The two arms of a clamp jaw stand 475.7 mm apart, and this beam ties them together and takes the pull of the closing cylinder. Its axis lies 226 mm below the arms' top and 51 mm in from the jaw's outer face. The cylinder pulls with up to 68 kN, level and square to the beam, on a line 163 mm above the beam's axis and 46 mm to one side of its middle. The pull arrives through two 12.7 mm plates, 56 mm apart, which are cut to fit over the beam. Two eyes for a catch net hang from the underside. The beam must stay within the posts' depth of 120 mm, and at least 165 mm below the arms' top, where the clamp's head passes over it. It is welded in and painted; 80 a year.

Because the pull passes high above the beam, it twists as well as bends it: 68 × 0.163 = 11 kNm of torque, of which the nearer arm takes 6.6. A closed tube is the right section for that. I use S355 tube, 76.2 × 88.9 mm with a 6.35 mm wall, with its taller side upright.

Taken as simply supported, it bends with 7.8 kNm, or about 195 MPa. The twist adds a shear of 90 MPa. Together they come to about 250 MPa, which S355 carries. The tube fits in the posts' depth, and its top lies 182 mm below the arms' top, clear of the head.

It is sawn square to 475.7 mm and butts against both arms. A 4 mm hole in the underside lets hot air out when the ends are welded shut, and lets no rain stand in it.

The model, in CadQuery:

```python
"""Cross beam. Its axis is z, from one arm's face at z = 0 to the other's; y points up, and x inward from the jaw's outer face."""

import cadquery as cq

POST_X = 268  # from a jaw's middle to a post's
T5 = 4.76
T6 = 6.35
STRIP_W = 50.8
ARM_W = STRIP_W + 2 * T5
BEAM_D = 76.2
BEAM_H = 88.9
BEAM_WALL, BEAM_R = T6, 2 * T6
BEAM_L = 2 * POST_X - ARM_W
VENT_D = 4  # under each tube that is welded shut


def rounded_bar(w, h, r, length):
    return cq.Workplane("XY").rect(w, h).extrude(length).edges("|Z").fillet(r)


def tube(w, h, wall, r, length):
    bore = rounded_bar(w - 2 * wall, h - 2 * wall, r - wall, length)
    return rounded_bar(w, h, r, length).cut(bore)


vent = (
    cq.Workplane("XZ", origin=(0, -BEAM_H / 2, BEAM_L / 2))
    .circle(VENT_D / 2)
    .extrude(-2 * BEAM_WALL)
)
beam = tube(BEAM_D, BEAM_H, BEAM_WALL, BEAM_R, BEAM_L).cut(vent)

result = beam
```
